- In the middle of each grapple jaw, this part ties the curved shell to the pivot.
- Datum: pivot axis, jaw open; x outward, y up.
- Pivot tube: 80 mm outside, at (0, 0). A cylinder passes close on its inward side as the jaws shut.
- Torque tube: 70 mm outside, at (99, 24), running through.
- Shell: its inner face has a radius of 187 about (172, -119), then 64 about (216, -4), then a straight lip that falls 23° to the torque tube. The lip may be slotted. A sorting slot 24 mm wide goes through the curve, centred over this part's thickness; its round ends are centred at 18° and 63° above level about (172, -119).
- Load: about 12 kN of the blade's 50 kN, acting 604 mm from the pivot.
- All joints welded; soil and stones rub past.
- 300 a year.

I cut this from 12 mm wear steel by laser and preheat it for welding. It needs no machining.

The cylinder needs the space inward of the pivot tube, so the rib can't ring the tube. It cups the outward side over 130°, and the weld follows that arc. The torque tube goes through a 70.4 mm hole, which leaves 0.4 mm for fitting.

Bending is greatest near the pivot, so the rib is deepest there: about 138 mm at the torque tube. With 12 kN x 0.55 m = 6.6 kN m, and the hole taken off, that is about 270 MPa at the upper edge, which this steel carries.

From there it follows the shell's inner face and tapers to a 14 mm end, so the stiffness fades out gradually. That takes a weld along the curve, and a solid shell to weld to. With the 24 mm slot right over the 12 mm rib, about 165 mm of the rib's edge has 6 mm of air on each side and joins nothing. So before either part is cut, the shell must lose this one slot, whose round ends are centred at 18° and 63°, and stay solid over the rib; I ask the shell's designer for this. That costs little sorting, since the rib leaves only two 6 mm gaps of the slot open. Its top stands up through the slotted lip, which can then be welded on both sides of the rib.

CAD program (CadQuery, mm):

```python
"""Middle rib."""

from math import asin, atan2, cos, degrees, dist, radians, sin
import cadquery as cq


def polar(r, angle, centre=(0, 0)):
    return centre[0] + r * cos(radians(angle)), centre[1] + r * sin(radians(angle))


WELD_PLAY = 0.4  # of a cut hole or notch round what is welded into it
SHELL_T = 8
MIDDLE_T = 12
SHELL_AT = (172, -119)
SHELL_R = 195
ROLL_END = 65
CREST_FLAT, CREST_R, LIP_SLOPE, NOTCH_END = 9, 72, 23, 9
CREST_AT = polar(CREST_FLAT, ROLL_END + 90, polar(SHELL_R - CREST_R, ROLL_END, SHELL_AT))
TUBE_AT = (99, 24)
TUBE_D = 70


def lip(out, along):
    """A place on the lip of the shell, from the centre of its crest toward the torque tube."""
    return polar(along, LIP_SLOPE + 180, polar(out, LIP_SLOPE + 90, CREST_AT))


RIB_END = 15
UNDER_SHELL = [polar(SHELL_R - SHELL_T - 14, RIB_END, SHELL_AT), polar(SHELL_R - SHELL_T, RIB_END, SHELL_AT),
               (*SHELL_AT, SHELL_R - SHELL_T), (*CREST_AT, CREST_R - SHELL_T), lip(CREST_R - SHELL_T, NOTCH_END)]
HUB_D = 80
RIB_BELLY = [(92, -3, 55), (200, -120, -100)]  # deepest where the jaw bends most
MIDDLE_RIB = [polar(HUB_D / 2, 80), (0, 0, -HUB_D / 2), polar(HUB_D / 2, -50), polar(HUB_D / 2 + 10, -50), *RIB_BELLY, *UNDER_SHELL,
              (*lip(CREST_R + 4, NOTCH_END + 8), 8), (25, 83, 10)]


def contour(corners):
    circles = [(*c, 0)[:3] for c in corners]
    ways = [degrees(atan2(b[1] - a[1], b[0] - a[0]) + asin(round((a[2] - b[2]) / dist(a[:2], b[:2]), 12)))
            for a, b in zip(circles, circles[1:] + circles[:1])]
    sketch = cq.Workplane("XY").moveTo(*polar(circles[0][2], ways[-1] - 90, circles[0]))
    for k, (a, b) in enumerate(zip(circles, circles[1:] + circles[:1])):
        start, end = polar(a[2], ways[k] - 90, a), polar(b[2], ways[k] - 90, b)
        if a[2]:
            turn = (ways[k] - ways[k - 1]) % 360 - (360 if a[2] < 0 else 0)
            sketch = sketch.threePointArc(polar(a[2], ways[k] - 90 - turn / 2, a), start)
        if dist(start, end) > 0.001:
            sketch = sketch.lineTo(*end)
    return sketch.close()


result = (
    contour(MIDDLE_RIB)
    .extrude(MIDDLE_T)
    .faces(">Z")
    .workplane(origin=(0, 0, 0))
    .pushPoints([TUBE_AT])
    .hole(TUBE_D + WELD_PLAY)
)
```
